In a hard-anodised 20 mm bore, this piston must seal oil at 7 MPa from either side and guide the rod's inner end over a 50 mm stroke at up to 300 mm/s. Its front face rests on the rod's shoulder, 11.93 mm across with a 0.4 mm fillet round a 7.96 mm stub whose plain seat is 9.5 mm long; a nut with a 13.3 mm bearing face clamps it from behind with 7,500 N, and a magnet just behind it works switches outside the cylinder. It also stops the stroke against a ring face 14.5 to 17.5 mm across with 2,200 N, and the year's need is 600.

The magnet behind it rules out plain steel, and the shoulder presses hard: (7,500 + 2,200) / 51 mm² = 190 MPa at most. 7075-T6 yields near 500, so the piston is turned from that.

It is 9 mm long and 19.75 mm across, 0.125 mm clear of the bore all round. A split PTFE ring in the front groove guides it. Behind that, one O-ring of 2.4 mm cord seals both ways in a groove 2 mm deep to the bore wall, a squeeze of 17 %. It must be NBR of 90 Shore A: at 7 MPa the common 70 Shore ring would be forced into the 0.125 mm gap and nibbled away. Bore and grooves are turned in one chucking, so they run true.

Oil could also leak along the stub. A seat 1.3 mm deep in the back face holds a small O-ring there, under the nut, which leaves the whole shoulder to bear on the front. A 0.4 mm chamfer clears the rod's fillet.

The model, in CadQuery:

```python
"""Piston. Non-magnetic, like its nut. It bears on the rod's whole shoulder; the O-ring that seals it to the rod lies at its back, under the nut."""

import cadquery as cq

BORE = 20
EDGE = 0.3
STUB_FILLET = 0.4  # at the shoulder; the chamfer of the piston clears it
PISTON_D, PISTON_L, PISTON_BORE = 19.75, 9, 8
WEAR_X, WEAR_W, WEAR_T, WEAR_PLAY = 1.1, 2.5, 1.55, 0.05  # the guide ring, and its play in the bore at full thickness
WEAR_ROOT = BORE - WEAR_PLAY - 2 * WEAR_T
SEAL_X = 4.7
SEAL_W = 3.2
SEAL_ROOT = 16
STUB_SEAT_D = 9.55
STUB_SEAT_W = 1.3


def groove(x, width, d_from, d_to):
    """A groove about X."""
    return cq.Workplane("YZ", origin=(x, 0, 0)).circle(d_to / 2).circle(d_from / 2).extrude(width)


seat = cq.Workplane("YZ", origin=(PISTON_L - STUB_SEAT_W, 0, 0)).circle(STUB_SEAT_D / 2).extrude(STUB_SEAT_W)

piston = (
    cq.Workplane("YZ")
    .circle(PISTON_D / 2)
    .circle(PISTON_BORE / 2)
    .extrude(PISTON_L)
    .cut(groove(WEAR_X, WEAR_W, WEAR_ROOT, BORE))
    .cut(groove(SEAL_X, SEAL_W, SEAL_ROOT, BORE))
    .cut(seat)
)
piston = piston.faces("<X").edges(cq.selectors.RadiusNthSelector(0)).chamfer(STUB_FILLET)
piston = (
    piston.faces("<X")
    .edges(cq.selectors.RadiusNthSelector(-1))
    .add(piston.faces(">X").edges())
    .chamfer(EDGE)
)

result = piston
```
